A launcher's head swings about an upright axis, driven by a servo through a pair of gears. One part must hold the upper bearing and the servo in line. Datum: the pan axis, at the deck that the part stands on; b is the distance behind the axis.

- Deck: screws of 2.9 mm at 42 mm to each side, b 17 and b 47.
- Bearing: plastic bush, 14 mm outside, 8 mm long above its 20 mm flange, pushed in from below.
- Servo: output downward, at b 30. Its ears rest 28.3 mm up. Four 4.4 mm ear holes lie 49.5 x 10 mm apart, their middle 10.1 mm to the left of the output. Screws are 3.5 mm.
- The gears' distance must come right without adjustment.
- Gears run from 9 to 19 mm up. A hand on the head loads the servo's gear, 10 mm from its centre, with 140 N sideways and 51 N away from the axis.
- A wall stands 9.5 mm ahead of the axis, a mast at b 53.6.
- 10,000 a year.

Bearing and servo sit on one moulding, so the gears' distance depends on a single tool and not on how two parts are screwed together.

The base is a 4 mm plate on four screws. In front, a collar round the axis holds the bush over 8 mm; its bore tapers to 0.09 mm under the bush's size, for a press fit. Four posts, 24.3 mm high, carry the servo's ears above the gears. Two of them, on one diagonal, end in 4.3 mm pegs that fill the ear holes and place the servo. The other two take the screws.

The hand's load sets the posts. Direct force and twist add up to about 56 N on the worst one if all four share. At its foot, 7.5 mm across with a 4.3 mm hollow, that gives 56 x 24.3 / 37 = 37 MPa. Acetal carries this and springs back. The hollows also keep the thick posts from sinking as they cool.

The part in build123d (millimetres):

```python
"""Pan frame. The pan axis stands at x = 0, y = -145, and the deck lies at z = 304; b runs along +y, and left is -x."""

import math
from build123d import *

DRAFT = 0.6  # degrees, on deep walls and bosses
SLOPE = math.tan(math.radians(DRAFT))
CLEAR_D = 3.2
SINK_D = 6.4
BIG_PILOT_D = 2.8  # for 3.5 screws
CAP_Z = 304
LIP_H, LIP_T = 3, 1.6
FRAME_SCREWS = [(side * 42, y) for y in (-128, -98) for side in (-1, 1)]
PAN_Y = -145
UPPER_BUSH = (12, 14, 9, 20)
FRAME_T = 4
GEAR_Z = 313
GEAR_W = 10
MODULE = 1.25
PINION_TEETH = 16
SECTOR_TEETH = 32
SERVO_Y = PAN_Y + MODULE * (PINION_TEETH + SECTOR_TEETH) / 2
SERVO_Z = GEAR_Z + GEAR_W + 11.8
SERVO_PEG_D = 4.3


def post(d, root, tip):
    """A drafted boss, or the core pin of a hole, along z; d is its diameter at the tip."""
    long = abs(tip - root)
    return Solid.make_cone(d / 2 + long * SLOPE, d / 2, long, Plane((0, 0, root), z_dir=(0, 0, tip - root)))


def pin(d, z0, z1):
    return Solid.make_cylinder(d / 2, abs(z1 - z0), Plane((0, 0, min(z0, z1))))


def turned(points, angle=360):
    """A section of (radius, z) points, revolved about z."""
    with BuildPart() as body:
        with BuildSketch(Plane.XZ):
            Polygon(*points, align=None)
        revolve(axis=Axis.Z, revolution_arc=angle)
    return body.part


def both_sides(points):
    return [*points, *[(-x, y) for x, y in reversed(points)]]


SINK = 1  # of the deck screws' heads into the plate's top
FRAME_TOP, UPPER_SEAT_Z = CAP_Z + FRAME_T, CAP_Z + UPPER_BUSH[2] - 1
SERVO_BOSS_FROM = SERVO_Z - 11  # hollow below


def servo_holes(diagonal):
    """Two ear holes: screws take the diagonal 1, and pegs that set the gears' distance the diagonal -1."""
    middle = HOBBY_SERVO_AX - HOBBY_SERVO_CL / 2
    return [(middle + side * HOBBY_SERVO_HX / 2, SERVO_Y + diagonal * side * HOBBY_SERVO_HY / 2) for side in (-1, 1)]


HOBBY_SERVO_CL = 40.4  # case length
HOBBY_SERVO_ET = 2.5  # ear thickness
HOBBY_SERVO_HX = 49.5  # pitch of the ear holes along the case
HOBBY_SERVO_HY = 10  # pitch of the ear holes across the case; 0 if one hole an ear
HOBBY_SERVO_AX = 10.1  # output's axis from the nearer end of the case

ears = SERVO_Z - HOBBY_SERVO_ET
(x, front), (_, back) = FRAME_SCREWS[1], FRAME_SCREWS[-1]
seat = UPPER_BUSH[1] / 2
with BuildPart() as frame:
    with BuildSketch(Plane.XY.offset(CAP_Z)) as plan:
        Polygon(*both_sides([(12, PAN_Y - 8.8), (x + 5.5, front - 5), (x + 5.5, back + 5.5)]), align=None)
        fillet(plan.vertices(), 5)
        with Locations(*FRAME_SCREWS):
            Circle(CLEAR_D / 2, mode=Mode.SUBTRACT)
    extrude(amount=FRAME_T)
    with Locations(*FRAME_SCREWS):
        add(pin(SINK_D, FRAME_TOP - SINK, FRAME_TOP), mode=Mode.SUBTRACT)
    with Locations((0, PAN_Y)):  # seat of the upper pan bush
        add(post(2 * seat + 3.4, FRAME_TOP, UPPER_SEAT_Z))
        add(turned([(0, CAP_Z), (seat + 0.4, CAP_Z), (seat + 0.03, CAP_Z + 0.4), (seat - 0.045, UPPER_SEAT_Z), (0, UPPER_SEAT_Z)]), mode=Mode.SUBTRACT)
    with Locations(*servo_holes(-1)):
        add(post(7, FRAME_TOP, ears))
        add(turned([(0, ears), (SERVO_PEG_D / 2, ears), (SERVO_PEG_D / 2, SERVO_Z - 0.2), (SERVO_PEG_D / 2 - 0.6, SERVO_Z + 0.8), (0, SERVO_Z + 0.8)]))
        add(post(3.8, CAP_Z, ears - 2), mode=Mode.SUBTRACT)
    with Locations(*servo_holes(1)):
        add(post(7, FRAME_TOP, ears))
        add(post(BIG_PILOT_D - 0.1, ears, SERVO_BOSS_FROM), mode=Mode.SUBTRACT)
        add(post(4, CAP_Z, SERVO_BOSS_FROM), mode=Mode.SUBTRACT)
    with BuildSketch(Plane.XY.offset(FRAME_TOP)):
        with Locations((0, back - 4)):
            Rectangle(2 * x - 12, LIP_T)
    extrude(amount=LIP_H)

result = frame.part
```
